Design the hatch over the battery bay of a small three-rotor aircraft, 3,000 a year, which beginners' helpers open by hand at every pack change. Measured from the tilt axis in the centre plane (y aft, z up), the opening runs from y -22.6, z 21.7 to y 101, z 43.2 and is widest at y 50, z 27, with 25 mm to each side; its edge is a cone with its apex at y 42, z -10, and the outside must continue the fuselage, whose top line passes z 32.4 at y 0, 43.4 at y 50 and 43.9 at y 87. Two magnets of 4 x 2 mm in the fuselage face upward at y -15, z 17 and y 96, z 34, and with two like them in the hatch they hold 8 N; ahead of the front magnet and behind the rear one, 3.15 mm from the magnet's centre, starts a ramp in the fuselage that leads the hatch onto it; behind the hatch a notch in the fuselage, 10 mm wide and 1.4 mm long, lets a fingernail under the rear edge; leads and plug below need the room up to z 30 between y 21 and 102, out to 17 mm from the centre plane, and every gram counts.

The hatch carries no load but its own, so it is a thin shell: PC-ABS, 1.0 mm thick, injection moulded, tough enough to be dropped at each pack change.

Its edge follows the opening's cone. A cone centres the hatch as it drops in, needs no hinge or catch, and lets the mould open straight up. The edge is set 0.2 mm higher than the opening's, so the magnets meet before the edge can jam. To open it, a fingernail in the fuselage's notch lifts the rear edge, and tips the hatch off its rear magnet with about 4 N.

Two bosses reach down from the skin to the magnets' faces at z 17 and z 34. They are 6.1 mm across at the bottom, which clears the fuselage's ramps by 0.1 mm, and widen upward by 0.7 degrees for draft. Each has a 4.1 mm pocket, 2 mm deep, with a narrower core above it that runs on up to the skin. The step between the two stops the magnet at the right depth, and the core keeps a thick lump, which would sink and show outside, out of the skin. The boss's wall is still about 1.5 mm thick where it meets the 1.0 mm skin, and only some 0.6 mm would leave no mark. A faint ring will therefore show over each magnet, and the mould's outer face needs a matt, spark-eroded texture to mask it.

The part in build123d (millimetres):

```python
"""Canopy."""

import math
from bisect import bisect
from functools import cache
from itertools import accumulate
from build123d import *

CANOPY_WALL = 1
DRAFT = 0.7
HULL = [(-53, 6.5, -16.5, -1.8, -9, 2.4, 2.6), (-48, 10.8, -20.7, 3.4, -9, 2.2, 2.8), (-43, 13.6, -23.4, 8, -9, 2.1, 3),
        (-32, 18, -27, 16, -8, 2.1, 3.2), (-17, 21.7, -29.2, 24.6, -6, 2.15, 3.5), (0, 24.6, -29.8, 32.4, -4, 2.3, 3.8),
        (22, 27.1, -29.6, 39.4, -3, 2.5, 3.8), (50, 28.8, -29, 43.4, -3, 2.7, 3.4), (87, 27, -28.2, 43.9, -3, 3, 3.2),
        (117, 23, -27.4, 42, -3, 3.8, 3.2), (146, 18, -26.6, 39.2, -3, 4.6, 3.2)]
SCOOP = [(138.5, 46, 0), (139, 38, 0.5), (136.5, 32, 1), (127.5, 26, 3), (120, 20.5, 6), (115.5, 14, 8), (114.3, 8, 8),
         (117, 2.5, 6), (124, -1.5, 4), (133, -4.5, 3.5), (139, -9, 5), (141, -17, 6), (141, -34, 6)]
SCOOP_BLEND = 4.2
CANOPY_RIM = [(0, -22.6, 21.7), (9, -19, 21.3), (15.5, -8.6, 21.5), (21, 9.5, 22.7), (23.8, 30, 25.2), (25, 50, 27), (24, 70, 30),
              (20.5, 87, 35.3), (13.5, 97.5, 41.2), (0, 101, 43.2)]
CANOPY_APEX = (0, 42, -10)
SEAM = 0.2
MAGNETS = [(-15, 17), (96, 34)]  # y, z of the pole faces
MAGNET_D, MAGNET_H, MAGNET_BOSS = 4, 2, 6.1  # two pairs hold 8 N


def cone(start, end, d, draft=DRAFT):
    """A round body of diameter d at start, which widens toward end."""
    run = Vector(end) - Vector(start)
    plane, wider = Plane(start, z_dir=run), run.length * math.tan(math.radians(draft))
    return Solid.make_cone(d / 2, d / 2 + wider, run.length, plane) if draft else Solid.make_cylinder(d / 2, run.length, plane)


def post(x, y, z0, z1, d, draft=DRAFT):
    return cone((x, y, z0), (x, y, z1), d, draft)


def row_at(rows, y):
    """The row at y, on a smooth curve through the listed ones."""
    def rate(i):
        a, b, c = rows[max(i - 1, 0)], rows[i], rows[min(i + 1, len(rows) - 1)]
        p, q = b[0] - a[0], c[0] - b[0]
        return [((v - u) * q / p + (w - v) * p / q if p and q else w - u) / (p + q) for u, v, w in zip(a, b, c)]

    k = min(max(bisect([r[0] for r in rows], y) - 1, 0), len(rows) - 2)
    h = rows[k + 1][0] - rows[k][0]
    t = (y - rows[k][0]) / h
    return [(1 + 2 * t) * (1 - t) ** 2 * a + t * (1 - t) ** 2 * h * p + t * t * (3 - 2 * t) * b + t * t * (t - 1) * h * q
            for a, b, p, q in zip(rows[k], rows[k + 1], rate(k), rate(k + 1))]


def half_section(rows, y, inset, count=16, lean=0.025):
    """The left half of the outline at y, inset under the skin. Top and bottom fall away from the centre plane, where the fuselage's two mouldings part, for their draft."""
    _, wide, low, high, mid, above, below = row_at(rows, y)
    steep = [math.hypot(1, b - a) for a, b in zip(row_at(rows, y - 0.5), row_at(rows, y + 0.5))]
    wide, low, high = wide - inset * steep[1], low + inset * steep[2], high - inset * steep[3]
    fine = []
    for reach, power, turns in ((high - mid, above, range(200)), (low - mid, below, range(200, -1, -1))):
        for k in turns:
            out, up = (abs(f(k * math.pi / 400)) ** (2 / power) for f in (math.sin, math.cos))
            fine.append(Vector(wide * out, y, mid + (reach - math.copysign(lean * wide * out, reach)) * up))
    run = [0, *accumulate((b - a).length for a, b in zip(fine, fine[1:]))]
    spots = [(bisect(run, s := run[-1] * k / count) - 1, s) for k in range(1, count)]
    points = [fine[0], *(fine[i] + (fine[i + 1] - fine[i]) * ((s - run[i]) / (run[i + 1] - run[i])) for i, s in spots), fine[-1]]
    ways = [Vector(way, 0, -1.2 * lean) * (run[-1] / count) for way in (1, -1)]
    return Wire([Edge.make_spline(points, ways, parameters=list(range(count + 1)), scale=False), Edge.make_line(points[-1], points[0])])


def scoop(inset):
    """All that lies behind the scooped rear wall."""
    sections = []
    for x in (-2, 10, 22, 34):
        line = Edge.make_spline([(x, y - sweep * x * abs(x) / 22 ** 2, z) for y, z, sweep in SCOOP])
        points = [line @ (k / 24) + (line % (k / 24)).cross(Vector(1, 0, 0)) * (inset + 0.03 * x) for k in range(25)]
        back = Wire.make_polygon([points[-1], (x, 160, points[-1].Z), (x, 160, points[0].Z), points[0]], close=False)
        sections.append(Wire([Edge.make_spline(points, parameters=list(range(25))), *back.edges()]))
    return Solid.make_loft(sections)


@cache
def skin(inset=0.0):
    """The left half of the fuselage, or the room that lies inset under it."""
    front, back = HULL[0][0], HULL[-1][0]
    with BuildPart() as body:
        add(Solid.make_loft([half_section(HULL, front + (back - front) * (k / 23) ** 1.25, inset) for k in range(24)]))
        add(scoop(inset), mode=Mode.SUBTRACT)
        fillet([e for e in body.edges() if e.center().Y > 100 and e.bounding_box().max.X > 5], SCOOP_BLEND - inset)
    return body.part.solid()


def seat(rim, apex, near, far, lift=0.0):
    """The cone from apex through a rim, between two heights."""
    apex, loop = Vector(apex), [*map(Vector, rim), *(Vector(-x, y, z) for x, y, z in rim[-2:0:-1])]
    steps = [0, *accumulate((b - a).length for a, b in zip(loop, [*loop[1:], loop[0]]))]
    first = len(rim) + 2
    loop, steps = loop[first:] + loop[:first], [s - steps[first] for s in steps[first:-1]] + [s + steps[-1] - steps[first] for s in steps[:first + 1]]
    return Solid.make_loft([Wire([Edge.make_spline([apex + (p - apex) * ((z - apex.Z) / (p.Z - apex.Z)) + Vector(0, 0, lift) for p in loop], periodic=True, parameters=steps)])
                            for z in (near, far)], ruled=True)


def canopy_seat():
    return seat(CANOPY_RIM, CANOPY_APEX, 12, 48, SEAM)


def canopy_bosses():
    return [post(0, along, top, top + 12, MAGNET_BOSS) for along, top in MAGNETS]


@cache
def canopy_hollow():
    """Each boss is cored to the skin above its magnet."""
    with BuildPart() as hollow:
        add(skin(CANOPY_WALL))
        for boss, (along, top) in zip(canopy_bosses(), MAGNETS):
            add(boss - post(0, along, top, top + MAGNET_H, MAGNET_D + 0.1, 0) - post(0, along, top, top + 12, MAGNET_D - 0.6, -DRAFT), mode=Mode.SUBTRACT)
    return hollow.part.solids().sort_by(SortBy.VOLUME)[-1]


with BuildPart() as canopy:
    add(skin())
    add(canopy_seat().fuse(*canopy_bosses()), mode=Mode.INTERSECT)
    add(canopy_hollow(), mode=Mode.SUBTRACT)
    mirror(about=Plane.YZ)

result = canopy.part
```
